A box beam joins the tops of two columns and keeps them upright. This piece connects one end of the beam to a column. Positions are from the beam's centreline and from its end face; "out" is beyond the end.

- Beam: steel tube 160 wide × 200 mm high, 5 mm wall, lying above the column's cap plate.
- Cap plate: 20 mm steel with M16 threads at 120 mm to the left, 170 and 20 mm in from the end; and 70 mm out, at 40 mm left and 35 mm right.
- The cap's edge is 95 mm to the right of the centreline. Its inner edge is 230 mm in from the end.
- A switch stands on the cap from 140 mm out.
- The beam must lift off for service.
- Sideways load on the column tops is taken as a tenth of the 25 kN hanging there. It gives 2.4 kN m at each beam end, in the beam's upright plane.
- One shape for both ends; 50 a year.

The beam must come off, so it gets a foot that is welded to it and screwed to the cap. A flat plate does this, laser-cut from 15 mm S235 with its four 17.5 mm holes in the same cut.

The plate is 250 × 315 mm. To the right it ends flush with the cap's edge. It reaches 105 mm out, so it stays 35 mm clear of the switch. To the left it runs 35 mm past the screws.

When the moment lifts the outer end, the plate tips on its inner edge, 280 mm from the two outer screws. They pull with 2,400 / 0.28 = 8.6 kN together, which is little for M16. The plate bends over the 70 mm from beam end to screws: 600 N m on a 250 × 15 mm section, or 64 MPa.

The load also comes from the other side, and then the plate tips on its outer edge. Only the left screws hold it down. The inner one, 275 mm from that edge, could do so alone with 2,400 / 0.275 = 8.7 kN, still little for M16. The plate then bends over the 105 mm from beam end to outer edge: 920 N m, or 98 MPa. It also bends over the 40 mm from the beam's side to that screw: 350 N m on a strip taken as 80 mm wide, or 116 MPa. S235 yields at 235 MPa, so the plate holds both ways.

The far end uses the same plate turned over, so it has no marked top side.

The model, in FreeCAD:

```python
"""Crossbeam foot. The beam's centreline lies at x = 460 and its end face at y = 1000; +x is right and +y is out. z = 0 is the middle of the plate's thickness."""

import FreeCAD as App
import Part
from FreeCAD import Vector

CLEARANCE = {3: 3.4, 4: 4.5, 5: 5.5, 6: 6.6, 8: 9, 10: 11, 12: 13.5, 16: 17.5, 20: 22}


def about(middle, half):
    return (middle - half, middle + half)


def extent(span):
    return span[1] - span[0]


END_PLATE_T = 15
CROSSBEAM_BOLTS = [(340, 830), (340, 980), (420, 1070), (495, 1070)]


def block(x, y, z, r):
    """A box over three spans, with its edges along z rounded to r."""
    box = Part.makeBox(extent(x), extent(y), extent(z), Vector(x[0], y[0], z[0]))
    upright = [e for e in box.Edges if e.BoundBox.ZLength > extent(z) / 2]
    return box.makeFillet(r, upright)


def holes(d, span, spots):
    return [Part.makeCylinder(d / 2, extent(span), Vector(x, y, span[0])) for x, y in spots]


plate = block((305, 555), (790, 1105), about(0, END_PLATE_T / 2), 10)
plate = plate.cut(holes(CLEARANCE[16], about(0, END_PLATE_T), CROSSBEAM_BOLTS))

result = plate
Part.show(result)
```
